A small servo turns a wheel that works a creature's lip. The rod on the wheel pulls sideways with up to 155 N, and the servo's own bearing shouldn't carry that alone. We want a spindle that prolongs the servo's shaft upward into a fixed bridge.

Heights from the wheel's top face:
- the wheel has a recess 6.00 mm across and 1.5 mm deep;
- a bronze bush of 6 mm bore stands from 1 to 5 mm;
- a thrust bearing, 6 x 12 mm, lies from 5 to 9.5 mm in a recess of the bridge, 12.2 mm across and 3 mm deep, so that the bridge's top is at 8 mm; the spindle must keep the bearing in place with about 0.1 mm of play;
- an M3 x 25 countersunk screw comes down the middle into the servo's shaft.

The wheel turns 40° either way. The spindle is fitted from above, after the bridge. Two go in each head, ten a year; indoor use.

Fitting from above means the stem has to pass bearing and bush, and anything wider has to be on top. So it is a headed pin, turned in one piece from 303 stainless bar, which cuts freely and runs well in bronze without rusting.

The stem is 5.95 mm, a running fit in the bush, and also centres the spindle in the wheel's recess. It is 11.1 mm long: 1.5 mm into the recess and 9.6 mm above the wheel. The head's underside therefore stops 0.1 mm above the thrust bearing.

The head is 13 mm across, enough to cover the 12 mm race, and 2 mm thick. That just holds the screw's countersink, which is 1.7 mm deep. The bore is 3.4 mm, so the screw only clamps and the stem does the centring.

The part in OpenSCAD (millimetres):

```openscad
/*
Lip spindle. Prolongs the servo's shaft through the bridge; its head keeps the thrust bearing in place, with 0.1 mm of play.

z runs up from the stem's lower end, which stands on the floor of the wheel's recess, 1.5 mm below the wheel's top face.
WHEEL_TOP and BRIDGE_TOP are heights from a datum of the creature's head, 9 mm above the wheel's top face.
*/

$fn = 96;
eps = 0.01;

CLEAR = 3.4;
SINK = 6.8;  // countersink for ISO 10642
LEAD_IN = 0.3;
RUN = 0.05;  // running clearance, off the shaft
PLAY = 0.1;  // end play between turned or milled faces
JOURNAL = 6;
LIP_THRUST = [JOURNAL, 12, 4.5];
WHEEL_TOP = -9;
WHEEL_PILOT = 1.5;
BRIDGE_TOP = -1;
LIP_RECESS = 3;
SPINDLE_HEAD = [13, 2];
SPINDLE_TOP = BRIDGE_TOP - LIP_RECESS + LIP_THRUST[2] + PLAY + SPINDLE_HEAD[1];

head = SPINDLE_HEAD[0];
high = SPINDLE_HEAD[1];
length = SPINDLE_TOP - WHEEL_TOP + WHEEL_PILOT;

// Half a section (radius, z) of the stem and its head, with a lead-in at both ends.
module section() {
    stem = JOURNAL - RUN;
    polygon([
        [CLEAR / 2, 0],
        [stem / 2 - LEAD_IN, 0],
        [stem / 2, LEAD_IN],
        [stem / 2, length - high],
        [head / 2, length - high],
        [head / 2, length - LEAD_IN],
        [head / 2 - LEAD_IN, length],
        [CLEAR / 2, length]
    ]);
}

// A 90 degree countersink, open upwards from z = 0.
module countersink(d) {
    translate([0, 0, -d / 2])
        cylinder(h = d / 2 + eps, r1 = 0, r2 = d / 2 + eps);
}

difference() {
    rotate_extrude() section();
    translate([0, 0, length]) countersink(SINK);
}
```
